A folding wire hamper turns on 16 small hinges, and at 50,000 hampers a year that is 800,000. Each is fixed beside an upright 4 mm wire and holds a second 4 mm wire, parallel to it, that turns by hand through about 90 degrees.

At the corners the turning wire is a pin on a C-shaped frame. The upper pin points down and the lower one up, so neither can be threaded in endwise. Take the frame's rail centre as datum: the pin ends 28 mm from it, and its bend has a 6 mm centre-line radius.

All wires carry 80 microns of powder coat, and the hinge needs it inside too, since the hamper stands in damp rooms. Play between the coats should be 0.2 to 0.5 mm. The worst sideways load is about 20 N.

Since the pins cannot be threaded in, the tube has to start open. I make it from 1 mm DC01 strip, bent to a U and resistance welded to the upright. The panel is then coated, inside of the U included, the turning wire is laid in, and the legs are closed round it.

The closed bore is 4.7 mm. Taking off the wire and four coat thicknesses leaves 0.7 - 0.32 = 0.38 mm of play. The outside is 6.7 mm. The 0.2 mm seam faces away from the weld, where the closing tool can reach.

The tube is 25 mm long and sits 5 mm from the rail's centre, so that the bend stops the frame sliding through. About 23 mm of pin is then held. With all 20 N on one leg at the mean radius of 2.85 mm, the strip sees 20 x 2.85 / 4.17 = 14 MPa.

The model, in FreeCAD:

```python
"""Sleeve. Strip that is welded on as a U and closed round a wire; the seam faces +y, away from the weld.

The origin is the middle of the tube, on its axis (z), 17.5 mm from the centre of the frame's rail.
"""

import FreeCAD as App
import Part
from FreeCAD import Vector

FRAME_D = 4
STRIP_T = 1
HINGE_PLAY = 0.7  # 0.4 is left between the coats
SLEEVE_BORE = FRAME_D + HINGE_PLAY
SLEEVE_R = SLEEVE_BORE / 2 + STRIP_T
SLEEVE_L = 25
SLEEVE_SEAM = 0.2

bottom = Vector(0, 0, -SLEEVE_L / 2)
sleeve = Part.makeCylinder(SLEEVE_R, SLEEVE_L, bottom).cut(
    Part.makeCylinder(SLEEVE_BORE / 2, SLEEVE_L, bottom)
)
seam = Part.makeBox(
    SLEEVE_SEAM, SLEEVE_BORE, SLEEVE_L, Vector(-SLEEVE_SEAM / 2, 0, -SLEEVE_L / 2)
)

result = sleeve.cut(seam)
Part.show(result)
```
